Four of these hold a heat sink away from a mounting plate, 1,200 a year. Between the two sit power resistors that rise 16.2 mm from the sink's back and need at least 1.5 mm of air to the plate, but the stack should not grow beyond 20 mm. On the plate side an M2.5 x 8 flat-head screw comes through 2.5 mm of sheet. On the sink side an M2.5 x 8 cap screw comes through 3.2 mm. Together the four carry about 0.35 kg beside a vibrating stepper motor. The sink may reach 85 °C.

Resistor plus air asks for 17.7 mm, so I make the length 18 mm. That leaves 1.8 mm to the plate.

The screws enter by 5.5 mm on one side and 4.8 mm on the other. Each end is therefore tapped 6.5 mm deep, with the pilot hole 1.1 mm deeper for the tap's lead. The two holes together use 15.3 mm, which leaves a solid web of 2.7 mm between them, and neither screw can meet the other or bottom.

The diameter is 9.5 mm. The load is only about 1 N a post, but a broad end keeps a short post square to the sheet when its single screw is tightened, and resists rocking under vibration. I turn it from 6061 bar, which doesn't soften at 85 °C as a nylon post might. The edges have 0.2 mm chamfers so that the faces seat flat.

The model, in FreeCAD:

```python
"""Round standoff."""

import FreeCAD as App
import Part
from FreeCAD import Vector

PZ = Vector(0, 0, 1)
NZ = Vector(0, 0, -1)
PITCH = {2.5: 0.45, 3: 0.5, 4: 0.7, 5: 0.8}
SPACER_D = 9.5
STANDOFF_L = 18
STANDOFF_THREAD = 6.5


def bore(body, mouth, way, d, depth):
    return body.cut(Part.makeCylinder(d / 2, depth, mouth, way))


def blind_tap(body, mouth, way, d, depth):
    """A thread, and its pilot hole 2.5 pitches deeper."""
    body = bore(body, mouth, way, d, depth)
    return bore(body, mouth, way, d - PITCH[d], depth + 2.5 * PITCH[d])


standoff = Part.makeCylinder(SPACER_D / 2, STANDOFF_L)
rims = [e for e in standoff.Edges if isinstance(e.Curve, Part.Circle)]
standoff = standoff.makeChamfer(0.2, rims)
standoff = blind_tap(standoff, Vector(0, 0, 0), PZ, 2.5, STANDOFF_THREAD)
standoff = blind_tap(standoff, Vector(0, 0, STANDOFF_L), NZ, 2.5, STANDOFF_THREAD)

result = standoff
Part.show(result)
```
